A robot's laser scanner looks out through an open slot between its lower and upper body, and the front corners of the upper body need propping across that slot. Each prop stands on the plastic water tank's shoulder, 270.75 mm above the floor at 4 mm inboard of the prop's axis and falling outward by about 4.6°; from 1.2 mm in front of the axis it rounds off, at 8 mm radius, into the tank's front. It ends under a steel tray at 340 mm, which has a 5.5 mm hole on the prop's axis. The scanner is 195 mm away, and no prop may hide more than 5° of its view. Allow 320 N down on each. Plastic covers above and below are bored to fit round it. It is seen, and gets splashed; 2,000 a year.

The scanner sets the thickness. At 195 mm, 5° is 17 mm; a 12 mm bar hides only 3.5° and is still far stronger than needed, at about 3 MPa under 320 N.

It is bright 304 stainless bar, cut to 69.25 mm, chamfered at both ends on the lathe and powder-coated. An M5 thread, 10 mm deep, takes one screw down through the tray. Nothing fastens the foot, because a screw there would pierce the water tank; the covers round the post keep it in place.

The foot's larger chamfer leaves an 8 mm flat, so no sharp rim digs into the plastic. About 16 of the flat's 50 mm² hang over the shoulder's rounded front edge. Spread evenly on the other 34.5 mm², 320 N is 9.3 MPa. But the shoulder slopes and the foot is square, so it touches on its inner edge first and has to bed in. I accept that for a plain turned part; how far it settles over time is to be tested.

The part in OpenSCAD (millimetres):

```openscad
// Post.

$fn = 96;

SHOULDER_Z = 268;
CROWN = 10;
WAIST_TOP = 340;
BODY_HALF = 215;
POST_Y = 187;
POST_D = 12;

eps = 1;

module post_section() {
    r = POST_D / 2;
    foot = SHOULDER_Z + CROWN - CROWN * pow((POST_Y - 4) / BODY_HALF, 2);
    polygon([
        [0, foot], [r - 2, foot], [r, foot + 1],
        [r, WAIST_TOP - 0.5], [r - 0.5, WAIST_TOP], [0, WAIST_TOP]
    ]);
}

// A hole from the top face down to depth.
module drill(d, depth) {
    translate([0, 0, WAIST_TOP - depth])
        cylinder(d = d, h = depth + eps);
}

module post() {
    difference() {
        rotate_extrude() post_section();
        drill(5, 10);
    }
}

post();
```
